- Purpose: carries two spray pumps and a ground radar behind a drone's tank.
- Datum: midway between two M4 bosses on the tank's rear wall, on their faces; x across, y rearward, z up. The bosses stand at x = ±30 and hold the faces 7.5 mm off the wall.
- Pumps: 260 g each, 44 mm square, lying along x from 4 to 100 mm on either side, axis at z = 34. Each has two M3 threads facing the tank, at x = 30 and 74. Plugs enter from above at x = ±44.
- Radar: 70 g, 56 x 50 x 18 mm, looking straight down past the pumps. Its top face lies at z = 62, with M3 threads at x = ±13, y = 90.
- Hard landing: 13 g.
- Wet, with spray mist.
- 3,000 a year, at low cost.

The pumps need an upright face and the radar a level one, so a single sheet with one bend does both. Laser cutting needs no tool of its own at 3,000 a year. I use 3 mm 5052-H32, which bends well and resists the wet, and paint it.

The upright plate is 170 mm wide and reaches both outer pump screws. It narrows toward the two M4 holes at the bottom. The pump screws go in from the tank's side, where the bosses leave 7.5 mm for their heads.

A tongue, 40 mm wide, bends back over the pumps at z = 62 and carries the radar behind them. It is narrow enough to leave the plugs at x = ±44 free. In a 13 g landing the radar pulls with 9 N at 87 mm, or 0.8 N·m. That is 13 MPa in the tongue. Its stiffness against the rotors' vibration is still to be tested. The bend has a 4 mm inside radius.

The part in CadQuery (millimetres):

```python
"""Pump bracket. An upright plate for both pumps, whose tongue is bent back over them to carry the radar."""

import cadquery as cq

M3_CLEAR = 3.4
M4_CLEAR = 4.5
BRACKET_T, BRACKET_W, BRACKET_H, BRACKET_BOLT = 3, 170, 62, 30
TONGUE_W, TONGUE_LENGTH, BRACKET_RADIUS = 40, 104, 4
PUMP_Z, PUMP_SCREWS, RADAR_Y, RADAR_SCREW = 34, (30, 74), 90, 13


def both_sides(half):
    return half + [(-x, y) for x, y in reversed(half)]


t, r = BRACKET_T, BRACKET_RADIUS

tongue = (
    cq.Workplane("YZ", origin=(-TONGUE_W / 2, 0, 0))
    .polyline([(0, 0), (t, 0), (t, BRACKET_H), (TONGUE_LENGTH, BRACKET_H), (TONGUE_LENGTH, BRACKET_H + t), (0, BRACKET_H + t)])
    .close()
    .extrude(TONGUE_W)
    .edges(cq.selectors.NearestToPointSelector((0, t, BRACKET_H)))
    .fillet(r)
    .edges(cq.selectors.NearestToPointSelector((0, 0, BRACKET_H + t)))
    .fillet(r + t)
    .edges("|Z and >Y")
    .fillet(5)
)

plate = (
    cq.Workplane("XZ")
    .polyline(both_sides([(BRACKET_BOLT + 10, -10), (BRACKET_W / 2, PUMP_Z - 14), (BRACKET_W / 2, PUMP_Z + 16)]))
    .close()
    .extrude(-t)
    .edges("|Y")
    .fillet(5)
)

bolt_holes = cq.Workplane("XZ").pushPoints([(BRACKET_BOLT, 0), (-BRACKET_BOLT, 0)]).circle(M4_CLEAR / 2).extrude(-t)
pump_holes = (
    cq.Workplane("XZ")
    .pushPoints([(side * x, PUMP_Z) for side in (1, -1) for x in PUMP_SCREWS])
    .circle(M3_CLEAR / 2)
    .extrude(-t)
)
radar_holes = (
    cq.Workplane("XY", origin=(0, 0, BRACKET_H))
    .pushPoints([(RADAR_SCREW, RADAR_Y), (-RADAR_SCREW, RADAR_Y)])
    .circle(M3_CLEAR / 2)
    .extrude(t)
)

result = tongue.union(plate).cut(bolt_holes).cut(pump_holes).cut(radar_holes)
```
